- Front plate of a router's carriage: it ties the vertical slide to the cross axis.
- Datum: x 0 is the plane of the cross axis' bearings, forward negative; y from the middle; z from the underside of a bridge behind.
- Behind: two rail blocks centred on y ±77, z -158, M5 threads 36 (y) x 32 (z); the 16 mm bridge, M6 threads at z 8, y ±42, ±64, ±102.
- In front: two rails, 15 wide, y ±82, z -181 to 239, M4 screws at 60 pitch from z -151.
- Lifting screw: axis x -16, y 0. Its nut block, 52 wide, reaches back to x 6 and, with the nut and its screws on top, sweeps z -154 to 96. Its bearing housing, 52 wide, and above that its belt to a motor behind pass through the plate between z 105 and 173; the housing needs M6 threads at y ±43, z 113 and 131.
- Side walls at y ±114: M5 at z 42, 131 and 235 in the near edge (negative y), and at z 190 and 235 in the far one. A drilling head hangs on the far edge: M6 at z -158, -100, -40, 42, 96.
- Smaller things: in front, the slide's stop block, M6 at y 37.5 and 56.5, z -22, and a belt guard, M4 at y ±24, z 187; a travel switch, M12 x 1 at y -47, z 32; a mist nozzle on the near edge, M4 at z -18 and -6; a spare M5 at y 97, z 188.
- Tool thrust along z at x -144: 890 N in work, and 2,000 N when a tool is driven into the bed.
- 150 a year.

The tool pushes 144 mm ahead of the bearings, so I keep everything as close to them as I can. A window of 58 x 346 lets the lifting screw's nut block run inside the plate's own thickness, with 3 mm of room a side. Its upper end lets the bearing housing and the belt through.

That leaves two legs 85 wide. They are weakest at the bridge's screws, where three 11 mm counterbores are taken out of each. In 16 mm 6061 tooling plate they see at most 2,000 x 144 / (2 x 52 x 16² / 6) = 65 MPa there. Sixteen millimetres also leave 5 mm of metal on each side of the M6 holes in the far edge.

One fault is left in that edge: the M5 hole at z 190 is drilled to y 98.8, and the spare thread at z 188 reaches y 99.5, so the drill cuts into it. The spare thread holds nothing yet and must move down to z 180, which leaves 5 mm between the two.

The rails pass between the counterbores for the lower bearing blocks, which lie at y 59 and 95. The gap is only 0.75 mm, but the heads are sunk and the rail lies flat over that row.

I mill it from flat tooling plate on a vacuum fixture, as rails and bearings need true faces. The powder coat is masked at the seats.

CAD program (CadQuery, mm):

```python
"""Carriage plate."""

import cadquery as cq

BOTH = (-1, 1)
PITCH = {4: 0.7, 5: 0.8, 6: 1}
CLEARANCE = {5: 5.5, 6: 6.6}
COUNTERBORE = {5: 9.5, 6: 11}
RAIL_PITCH = 60
PLATE_W = 228
PLATE_T = 16
PLATE_Z = (-186, 252)
WINDOW = (58, -166, 180)
Y_BLOCK_OUT = 77
Y_BLOCK_Z = -158
Y_BLOCK_GRIP = 10.7
Y_BLOCK_BOLTS = [(s * Y_BLOCK_OUT + i * 18, Y_BLOCK_Z + j * 16) for s in BOTH for i in BOTH for j in BOTH]
BRIDGE_GRIP = 9
BRIDGE_BOLTS = [(s * y, 8) for s in BOTH for y in (42, 64, 102)]
Z_RAIL_Y = 82
Z_RAIL_Z = 29
Z_RAIL_BOLTS = [(s * Z_RAIL_Y, Z_RAIL_Z + k * RAIL_PITCH) for s in BOTH for k in range(-3, 4)]
Z_STOP_Y, Z_STOP_Z = 47, -22
Z_STOP_BOLTS = [(Z_STOP_Y + s * 9.5, Z_STOP_Z) for s in BOTH]
Z_SENSOR_AT = (-Z_STOP_Y, 32)
PLATE_SPARE_BOLT = (97, 188)
Z_HOUSING_BOLTS = [(s * 43, z) for s in BOTH for z in (113, 131)]
Z_GUARD_BOLTS = [(s * 24, 187) for s in BOTH]
SIDE_T = 4

# Workplanes on the faces of the plate
FRONT = cq.Workplane("YZ")
BACK = cq.Workplane(cq.Plane((-PLATE_T, 0, 0), (0, -1, 0), (-1, 0, 0)))
LEFT = cq.Workplane("XZ", origin=(-PLATE_T / 2, -PLATE_W / 2, 0))
RIGHT = cq.Workplane("ZX", origin=(-PLATE_T / 2, PLATE_W / 2, 0))


def tap(body, face, points, d, length, grip):
    """Blind tapped holes, with the tap drill's room under the thread."""
    thread = length + 2 * PITCH[d] - grip
    return (
        body.copyWorkplane(face)
        .pushPoints(points)
        .cboreHole(d - PITCH[d], d, thread, thread + 2 * PITCH[d])
    )


window = (
    cq.Workplane("YZ")
    .center(0, (WINDOW[1] + WINDOW[2]) / 2)
    .rect(WINDOW[0], WINDOW[2] - WINDOW[1])
    .extrude(-PLATE_T)
    .edges("|X")
    .fillet(7)
)

plate = (
    cq.Workplane("YZ")
    .center(0, (PLATE_Z[0] + PLATE_Z[1]) / 2)
    .rect(PLATE_W, PLATE_Z[1] - PLATE_Z[0])
    .extrude(-PLATE_T)
    .cut(window)
)

# Counterbored clearance holes, with their heads at the back
plate = (
    plate.copyWorkplane(BACK)
    .pushPoints(Y_BLOCK_BOLTS)
    .cboreHole(CLEARANCE[5], COUNTERBORE[5], PLATE_T - Y_BLOCK_GRIP)
    .copyWorkplane(BACK)
    .pushPoints(BRIDGE_BOLTS)
    .cboreHole(CLEARANCE[6], COUNTERBORE[6], PLATE_T - BRIDGE_GRIP)
)

# Tapped through the plate
plate = (
    plate.copyWorkplane(FRONT)
    .pushPoints(Z_RAIL_BOLTS + Z_GUARD_BOLTS)
    .hole(4)
    .copyWorkplane(FRONT)
    .pushPoints(Z_STOP_BOLTS + Z_HOUSING_BOLTS)
    .hole(6)
    .copyWorkplane(FRONT)
    .pushPoints([PLATE_SPARE_BOLT])
    .hole(5)
    .copyWorkplane(FRONT)
    .pushPoints([Z_SENSOR_AT])
    .hole(12)  # M12 x 1
)

# Tapped into the edges: side covers, drill bracket and nozzle
plate = tap(plate, LEFT, [(0, z) for z in (42, 131, 235)], 5, 16, SIDE_T)
plate = tap(plate, RIGHT, [(z, 0) for z in (190, 235)], 5, 16, SIDE_T)
plate = tap(plate, RIGHT, [(z, 0) for z in (-158, -100, -40, 42, 96)], 6, 30, 17)
plate = tap(plate, LEFT, [(0, -34 + z) for z in (16, 28)], 4, 20, 12)

result = plate
```
